The torso of a children's kiosk is a sheet steel box, open in front. This piece frames the opening behind a 4 mm face panel, and a finished hand bay slides in through it. Datum: underside of the torso's floor, middle of its width; z up.

- Torso inside: sides at x = ±148.8 mm, floor at z = 2, roof at z = 263.8, upper corners 20.8 mm radius.
- The bay's liner is 232 wide outside, its top at z = 186 with 33 mm corners. It lies on the torso's floor.
- Fittings on the bay's roof come through with it: lamps and camera within x = ±78 up to z = 213, and an air duct, whose end flange reaches from x = 14 to 86 and up to z = 250.5.
- The face panel hangs on two M5 standoffs, 7.1 mm across, at x = ±120, z = 239.
- A child may lean with 250 N on the roof or on the bay's front edge.
- 600 a year.

The opening has to pass the bay with everything on its roof, so I cut it in steps rather than as one tall hole that would leave only a thin lintel all the way across. The liner gets 0.6 mm all round. The lamps and camera have a way up to z = 216, and the duct one up to 251, with 2 mm on each side of its flange. The foot stays open, because the bay lies on the torso's floor. That leaves two legs, 32 mm wide, which are welded to the floor and hold up its front edge.

It is a flat laser-cut piece of 1.5 mm DC01. Its weak place is over the duct, where only 12.7 mm of lintel is left. There it relies on the roof sheet welded along its top edge, so the 250 N lean has to be tried on the first torso.

The part in CadQuery (millimetres):

```python
"""Torso front. The arch behind the face panel, drawn flat: y is the brief's z, and z runs forward from the rear face."""

import cadquery as cq

LIGHT = 1
THIN = 1.2
THICK = 1.5
STOUT = 2
CHASSIS_T = STOUT  # the torso's floor, on which the legs stand
FRONT_T = THICK
WRAP_T = THIN
LINER_T = LIGHT
SEAM = 0.1  # fit-up gap at a weld
M5_STANDOFF_D = 7.1


def pair(u, v):
    """Two spots, left and right."""
    return [(-u, v), (u, v)]


TORSO_HALF = 150
TORSO_H = 265
TORSO_R = 22
CHEST_SCREWS = pair(120, 239)
BAY_HALF = 115
BAY_TOP = 185
BAY_R = 32
BAY_ROOF = BAY_TOP + LINER_T
EXHAUST = (50, 120)
BAY_WAYS = [(0, 90, 216), (EXHAUST[0], 38, 251)]  # middle, half width and top of the openings that the bay's fittings pass


def arch(half, bottom, top, radius, x=0):
    """A rectangular plate whose two upper corners are round."""
    return (
        cq.Workplane("XY", origin=(x, bottom, 0))
        .box(2 * half, top - bottom, FRONT_T, centered=(True, False, False))
        .edges("|Z and >Y")
        .fillet(radius)
    )


inside = WRAP_T + SEAM
frame = arch(TORSO_HALF - inside, CHASSIS_T, TORSO_H - inside, TORSO_R - inside)
frame = frame.cut(arch(BAY_HALF + LINER_T + 0.6, 0, BAY_ROOF + 0.6, BAY_R + LINER_T))
for x, half, top in BAY_WAYS:
    frame = frame.cut(arch(half, 0, top, 1, x))
frame = frame.cut(cq.Workplane("XY").pushPoints(CHEST_SCREWS).circle(M5_STANDOFF_D / 2).extrude(FRONT_T))

result = frame
```
